At the rear foot of a lift's carriage, one piece takes the hoist rope, a levelling screw, a latch and the end stop.

Datum: centreline (x), the carriage's foot (z), the piece's front plane (y 0).
- Side plates: 96 mm apart inside, 116 mm outside. Their rear edges lie at y 0 from z 32 to 68, at y −12 above that, and at y 8 below it.
- Rope eye, 6 mm thick, on the front: M10 bolt at x 3, z 87, pulled up with 3.0 kN.
- Levelling screw: its domed tip pushes rearwards at x 0, z 13 with 3.6 kN.
- Latch: a fork at x −50 to −60, open from z 32 to 55, must catch the piece and lift 0.3 kN by it.
- End stop: 25 mm wide, at x 17 to 43, y −1 to −26. It meets the top at z 113 with up to 4 kN.
- 400 a year.

Four loads meet here, all on faces or edges of one flat piece, so I use a single 12 mm S235 plate, laser-cut, welded between the side plates and powder-coated.

The body is 96 mm wide and 113 mm high. Between z 32 and 51.5 it widens to 116 mm. These wings lie against the side plates' rear edges, and the left one is the latch's tooth. It is 19.5 mm high, so the fork has 3.5 mm of play to close over it.

Below the wings the side plates stand clear, so the levelling screw pushes on a free flap, and the plate is held only at its two sides. Across the 96 mm between them it bends with 3.6 kN × 96 mm / 4 = 86 Nm. If only the height up to the wings' top carries this, 51.5 × 12 mm, it makes 70 MPa, and S235 yields at 235 MPa.

The rope's bolt is tapped into the plate. Its 12 mm take the 10 mm that an M10 × 16 bolt has left behind the eye. At the end stop 11 mm of the thickness bears, so 4 kN makes 15 MPa.

The part in CadQuery (millimetres):

```python
"""Heel. Here the carriage's foot is at z 78 and the piece's front plane at y -22."""

import cadquery as cq

BEAM_FOOT = 78
LATCH = (-60.5, -63, 110)
TOOTH = 19.5
CARRIAGE_IN = 48
CARRIAGE_OUT = 58
HEEL_Y = -34
HEEL_T = 12
HEEL_TOP = 191
ROPE_BOLT = (3, 165)

result = (
    cq.Workplane("XZ", origin=(0, HEEL_Y + HEEL_T, 0))
    .moveTo(0, (BEAM_FOOT + HEEL_TOP) / 2)
    .rect(2 * CARRIAGE_IN, HEEL_TOP - BEAM_FOOT)
    .extrude(HEEL_T)
    .moveTo(0, LATCH[2] + TOOTH / 2)
    .rect(2 * CARRIAGE_OUT, TOOTH)
    .extrude(HEEL_T)
    .moveTo(*ROPE_BOLT)
    .circle(10 / 2)
    .cutThruAll()
)
```
